A ground steel rod, 15.94 mm across, slides 8.7 mm at each stroke through the aluminium wall above an air cylinder. Please design its bearing.

Take the wall's cylinder-side face as datum. The wall has a 22 mm H7 seat, 4.6 mm deep; a rod seal lies behind it in a 19.3 mm gland. At the top of its stroke the piston touches the wall, but a well in its crown, 23 mm across and 2.2 mm deep, leaves room around the rod. Over the first 1.5 mm from the well's floor the rod is tapered, as a lead-in for its seal.

If only one jaw meets the part, the rod presses sideways with up to about 2,500 N. There is grease, and the life is ten million cycles. We build 600 grippers a year, one bearing in each.

High side load, short strokes and grease suit phosphor bronze on ground steel. It is turned and bored in one chucking, so bore and outside run true, then parted off and faced.

Length is what brings the pressure down. The seat offers 4.6 mm and the piston's well another 2.2 mm. I use 6.5 mm in all, so 1.9 mm stands out of the wall and 0.3 mm stays free when the piston is up. Less the chamfers, 5.9 mm bears: 2,500 / (16 x 5.9) = 26 MPa. With the piston up, the rod's taper reaches 0.9 mm past the lower chamfer, so only 5.0 mm bears: 2,500 / (16 x 5.0) = 31 MPa, the highest pressure.

The outside is 22.04 mm, for a press fit that needs no other fastening. The 16 mm bore closes by about 0.02 mm as it goes in and leaves some 0.04 mm of play on the rod. Chamfers of 0.3 mm at both ends start the press fit and keep edges off the rod.

The part in FreeCAD (millimetres):

```python
"""Rod bush. The origin is the middle of the end that stands 1.9 mm out of the wall; +Z points into the seat."""

import FreeCAD as App
import Part
from FreeCAD import Vector

EDGE_CHAMFER = 0.3
ROD = 16
BUSH_D = 22
BUSH_L = 6.5
BUSH_PRESS = 0.04

bush = Part.makeCylinder((BUSH_D + BUSH_PRESS) / 2, BUSH_L)
bush = bush.cut(Part.makeCylinder(ROD / 2, BUSH_L))
bush = bush.makeChamfer(EDGE_CHAMFER, [e for e in bush.Edges if isinstance(e.Curve, Part.Circle)])

result = bush
Part.show(result)
```
